A robot's knee is a drum 149 mm across that is open at both ends. Each end needs a lid that keeps hands out and survives a fall on the side.

Datum: the drum's rim plane on its axis; outward is positive, mm.
- Rim: 149 outside, 145 inside.
- Six M4 threads on a 134 mm circle lie inside the drum. At one end they start 5 below the rim, at the other 47 below it, and there the lid also has to clamp the loose drum wall. One lid shape must serve both ends.
- Wires inside loop with their middle line up to the rim plane, within 60 of the axis. They need at least 5 of height above that line.
- The lid may stand out 15 at most.
- It comes off for service. 120 a year.

The lid is round all over, so it is turned from a sawn disc of 6061, inside first, and only the screw holes are drilled.

It rests on the drum's rim, and a spigot of 144.9 mm reaches 2 mm into the bore to centre it. At the screw circle the metal is 3 mm thick under the heads, with its underside 2 mm below the rim. Short screws suit the near threads and long ones the far threads, where the lid presses the loose wall home.

In the middle the underside lies 6 mm above the rim plane, so the wires have 6 mm over their middle line. The centre is a flat dish only 1.5 mm thick, to save weight. A raised ring of about 103 mm diameter surrounds it, up to 5 mm thick. It stands higher than the dish and takes the blow when the robot falls on its side. The lid stands out about 11 mm.

The model, in CadQuery:

```python
"""Knee cover."""

import cadquery as cq

CLEAR = {2: 2.4, 2.5: 2.9, 3: 3.4, 4: 4.5, 5: 5.5, 6: 6.6}
HEAD = {2: 3.8, 2.5: 4.5, 3: 5.5, 4: 7, 5: 8.5, 6: 10}

KNEE_D = 149
KNEE_CROWN = 11
KNEE_DISH = 7.5


def outline(corners):
    """A closed sketch through corners (u, v) or (u, v, radius)."""
    points = [c[:2] for c in corners]
    sketch = cq.Sketch().polygon(points + points[:1])
    for u, v, radius in (c for c in corners if len(c) > 2):
        sketch = sketch.reset().vertices(cq.selectors.NearestToPointSelector((u, v, 0))).fillet(radius)
    return sketch.reset()


def turned(corners):
    """Revolves a section of (diameter, z) or (diameter, z, corner radius) about the z axis."""
    section = outline([(c[0] / 2, *c[1:]) for c in corners])
    return cq.Workplane("XZ").placeSketch(section).revolve(360, (0, 0, 0), (0, 1, 0))


def make_knee_cover():
    spigot, wall = KNEE_D - 4 - 0.1, 1.5
    cover = turned([(0, KNEE_DISH), (86, KNEE_DISH, 6), (103, KNEE_CROWN + 0.5, 5), (128, KNEE_CROWN - 2.5, 50), (KNEE_D, 2.5, 2), (KNEE_D, 0), (spigot, 0), (spigot, -1.5), (spigot - 1, -2),
                    (126, -2), (120, KNEE_DISH - wall), (0, KNEE_DISH - wall)])
    return (
        cover.copyWorkplane(cq.Workplane("XY", origin=(0, 0, 11)))
        .polarArray(67, 45, 360, 6)
        .cboreHole(CLEAR[4], HEAD[4] + 1, 10)
    )


result = make_knee_cover()
```
